The middle body of a 60 mm servo motor holds the stator and joins both ends. Distances run back from its front face; "out" is from the shaft axis. 30,000 a year.

- Stator stack: 56.07 to 56.15 mm across, 50 long, front end at 10.5. It must sit tight, carry 3.82 N m and pass on its heat. A key 3 x 3 x 8 at 56, 1.2 off centre on the cable side, enters it.
- Front flange: spigot 54.96 x 3.5, four M3 screws entering 6.5.
- Rear shield, at 75.5: spigot 55.96 x 3.5, four M3 screws entering 6, and four more for a cover, entering 7.
- Screws stand 26.5 out on each side and 16.5 off its middle; the cover's are mirrored.
- Cable side: a cap with two M2.5 screws at 58, 16 either side; four 2 mm cores enter at 70.7, up to 6.5 off centre.
- M4 screws on a 70 mm circle are reached from behind, past the corners.

The section is the same from end to end, so I extrude it in 6063, saw it and bore it. A cast tube would need draft just where the stack wants a parallel wall.

The outline is a 60 mm square with hollow corners, which leave a way for the M4 heads. The lobes beside them take the M3 threads. The bore is 56 H6, which leaves 2 mm of wall at the flats and makes the stack 0.05 to 0.15 mm tight. At 175 °C it opens by 56 x 23.4e-6 x 155 = 0.20 mm, enough to drop the stack in. The front 10.5 mm is bored to only 55, and this step stops the stack.

The key's slot is 2.97 mm wide, so the key presses in. The cores get a window of 17 x 4 mm. The cap's holes are blind, 5.5 mm deep, and don't reach the bore. Five fine grooves run along each edge of every flat. The whole is anodised.

The part in build123d (millimetres):

```python
"""Housing. Its front face is at z = 0; the places named _AT and _END run from the front flange's mounting face, FLANGE_T before it."""

import math
from build123d import *

FRAME = 60
HALF = FRAME / 2
FLANGE_T = 10
HOUSING_L = 75.5
FLAT_HALF = 20.6
HOLLOW_ROOT = 20
HOLLOW_R = 5.5
LOBE_R = 1.5
GROOVE_COUNT = 5
GROOVE_FIRST = 11
GROOVE_PITCH = 1.4
GROOVE_R = 0.4
GROOVE_DEPTH = 0.3
QUARTERS = (0, 90, 180, 270)
SCREW_OUT = 26.5
SCREW_SIDE = 16.5
SCREW_D = 3
SCREW_THREAD_L = 8.5
SCREW_DRILL_L = 10.5
SMALL_SCREW_D = 2.5
PITCH = {2.5: 0.45, 3: 0.5, 5: 0.8}
FRONT_BORE_D = 55
STATOR_BORE_D = 56
SHEET_T = 0.5
SHEETS = 100
STACK_L = SHEETS * SHEET_T
STACK_AT = 20.5
STACK_END = STACK_AT + STACK_L
STATOR_ANGLE = 2.5  # the power cores pass between the coils' solder joints
STATOR_D = STATOR_BORE_D + 0.09
STATOR_KEY_W = 3
STATOR_KEY_L = 8
STATOR_KEY_AT = 66
STATOR_KEY_SIDE = STATOR_D / 2 * math.sin(math.radians(STATOR_ANGLE))  # over the middle of a tooth
STATOR_KEYWAY_W = STATOR_KEY_W - 0.03  # P9
TERMINAL_H = 7.6
BOARD_T = 1.6
RING_BOARD_AT = STACK_END + TERMINAL_H
CAP_AT = 70
CAP_SCREW_X = -2
CAP_SCREW_Y = 16
CAP_THREAD_L = 4.7
CAP_DRILL_L = 5.5
WINDOW_AT = RING_BOARD_AT + BOARD_T + 1
WINDOW_L = 17
WINDOW_W = 4
DOWN = (Align.CENTER, Align.CENTER, Align.MAX)


def turned(point, angle):
    c, s = math.cos(math.radians(angle)), math.sin(math.radians(angle))
    return (point[0] * c - point[1] * s, point[0] * s + point[1] * c)


BODY_SCREWS = [turned((SCREW_OUT, SCREW_SIDE), a) for a in QUARTERS]
COVER_SCREWS = [turned((SCREW_OUT, -SCREW_SIDE), a) for a in QUARTERS]
CAP_SCREWS = [(CAP_SCREW_X, side * CAP_SCREW_Y) for side in (1, -1)]


def shape(corners, plane=Plane.XY):
    """A sketch through the corners; a third number rounds that corner."""
    ring = list(zip(corners, [*corners[1:], corners[0]]))
    if sum(a[0] * b[1] - b[0] * a[1] for a, b in ring) < 0:
        corners = corners[::-1]
    with BuildSketch(plane) as sketch:
        Polygon(*[corner[:2] for corner in corners], align=None)
        for x, y, radius in (corner for corner in corners if len(corner) == 3):
            fillet(sketch.vertices().sort_by_distance((x, y, 0))[0], radius)
    return sketch.sketch


def section(corners):
    """Half a round piece's section, from (radius, z) corners."""
    return shape(corners, Plane.XZ)


def body_outline(z=0):
    """The square with hollow corners that flange, housing, shield and cover share."""
    corner = [(HALF, FLAT_HALF, LOBE_R), (HOLLOW_ROOT, HOLLOW_ROOT, HOLLOW_R), (FLAT_HALF, HALF, LOBE_R)]
    return shape([(*turned(p, a), p[2]) for a in QUARTERS for p in corner], Plane.XY.offset(z))


def tapped_hole(d, thread_l, drill_l):
    """A blind tapped hole below z = 0."""
    with BuildPart() as hole:
        Cylinder(d / 2, thread_l, align=DOWN)
        Cylinder((d - PITCH[d]) / 2, drill_l, align=DOWN)
    return hole.part


STATOR_SHOULDER = STACK_AT - FLANGE_T
HOUSING_CHAMFER = 0.4


def housing_profile(bore_d):
    """The extruded section."""
    with BuildSketch() as profile:
        add(body_outline())
        grooves = [(HALF + GROOVE_R - GROOVE_DEPTH, side * (GROOVE_FIRST + k * GROOVE_PITCH)) for side in (1, -1) for k in range(GROOVE_COUNT)]
        with PolarLocations(0, len(QUARTERS)), Locations(*grooves):
            Circle(GROOVE_R, mode=Mode.SUBTRACT)
        Circle(bore_d / 2, mode=Mode.SUBTRACT)
    return profile.sketch


front, back, c = FRONT_BORE_D / 2, STATOR_BORE_D / 2, HOUSING_CHAMFER
cable_side = Plane((HALF, 0, -FLANGE_T), x_dir=(0, 0, 1), z_dir=(1, 0, 0))
screw_hole = tapped_hole(SCREW_D, SCREW_THREAD_L, SCREW_DRILL_L)
cap_hole = tapped_hole(SMALL_SCREW_D, CAP_THREAD_L, CAP_DRILL_L)
with BuildPart() as housing:
    extrude(housing_profile(FRONT_BORE_D - 1), amount=HOUSING_L)
    revolve(section([(0, 0), (front + c, 0), (front, c), (front, STATOR_SHOULDER), (back, STATOR_SHOULDER), (back, HOUSING_L - c), (back + c, HOUSING_L), (0, HOUSING_L)]), Axis.Z, mode=Mode.SUBTRACT)
    with Locations(*[(x, y, HOUSING_L) for x, y in BODY_SCREWS + COVER_SCREWS]):
        add(screw_hole, mode=Mode.SUBTRACT)
    with Locations(*[Location((x, y, 0), (180, 0, 0)) for x, y in BODY_SCREWS]):
        add(screw_hole, mode=Mode.SUBTRACT)
    with Locations(cable_side), Locations(*[(CAP_AT + x, y) for x, y in CAP_SCREWS]):
        add(cap_hole, mode=Mode.SUBTRACT)
    # window for the power cores
    with BuildSketch(cable_side), Locations((WINDOW_AT, 0)):
        SlotOverall(WINDOW_L, WINDOW_W, rotation=90)
    # slot for the stator key
    with BuildSketch(cable_side), Locations((STATOR_KEY_AT, -STATOR_KEY_SIDE)):
        SlotOverall(STATOR_KEY_L, STATOR_KEYWAY_W)
    extrude(amount=-5, mode=Mode.SUBTRACT)

result = housing.part
```
